A quadcopter's flight board carries a gyro that must be kept from the buzz of motors turning at up to 65,000 rpm. Four identical mounts hold it, 40,000 a year. Each stands on a post shoulder, taken as height 0, round a 2.9 mm spigot. The 1 mm thick board must lie from 1.3 to 2.3, and has an open 3.9 mm round notch at each corner. A second board is screwed down on the spigot's end at 5.3 and closes the space above. Beside each mount a round nut, 3.4 mm across, hangs under that board from 5.3 down to 4.3, its axis 3.9 mm from the spigot's. The flight board weighs about 5.6 g, runs warm, and must stay put in 100 g knocks.

The mount has to be soft, stay soft when warm and grip the board without glue. Silicone does this, compression moulded as one round piece with a 2.9 mm bore.

A 3.9 mm waist, 1 mm long, fills the board's notch and leaves 0.5 mm of rubber between board and spigot. Flanges 5 mm across hold the board from both sides. The lower one is 1.3 mm thick and sets its height. The upper one tapers to a 4.1 mm neck, which clears the nut by about 0.1 mm, where a full 5 mm would run into it, and also helps it strip out of the mould.

Free height is 5.5 mm in a 5.3 mm space, so fixing the upper board squeezes the neck by 0.2 mm and stops the mount from rattling or climbing. The spigot limits that squeeze however hard the screw is tightened. In a 100 g knock the board pushes with 0.0056 × 981 = 5.5 N, about 1.4 N on each mount.

The model, in OpenSCAD:

```openscad
// Damper. Stands on z = 0; it is drawn free, a little taller than its seat.

$fn = 96;

BOARD_T = 1.0;
BOARD_Z = 20;
POST_TOP = 18.7;
SPIGOT_D = 2.9;
DAMPER_D = 5;
DAMPER_WAIST = 3.9;
DAMPER_NECK = 4.1;
DAMPER_SQUEEZE = 0.2;
VTX_Z = 24;

waist = BOARD_Z - POST_TOP;
height = VTX_Z - POST_TOP + DAMPER_SQUEEZE;
bore = SPIGOT_D / 2;
rim = DAMPER_D / 2;

section = [
    [bore, 0],
    [rim - 0.4, 0],
    [rim, 0.5],
    [rim, waist],
    [DAMPER_WAIST / 2, waist],
    [DAMPER_WAIST / 2, waist + BOARD_T],
    [rim, waist + BOARD_T],
    [rim, waist + BOARD_T + 0.8],
    [DAMPER_NECK / 2, waist + BOARD_T + 1.5],
    [DAMPER_NECK / 2, height],
    [bore, height]
];

rotate_extrude()
    polygon(section);
```
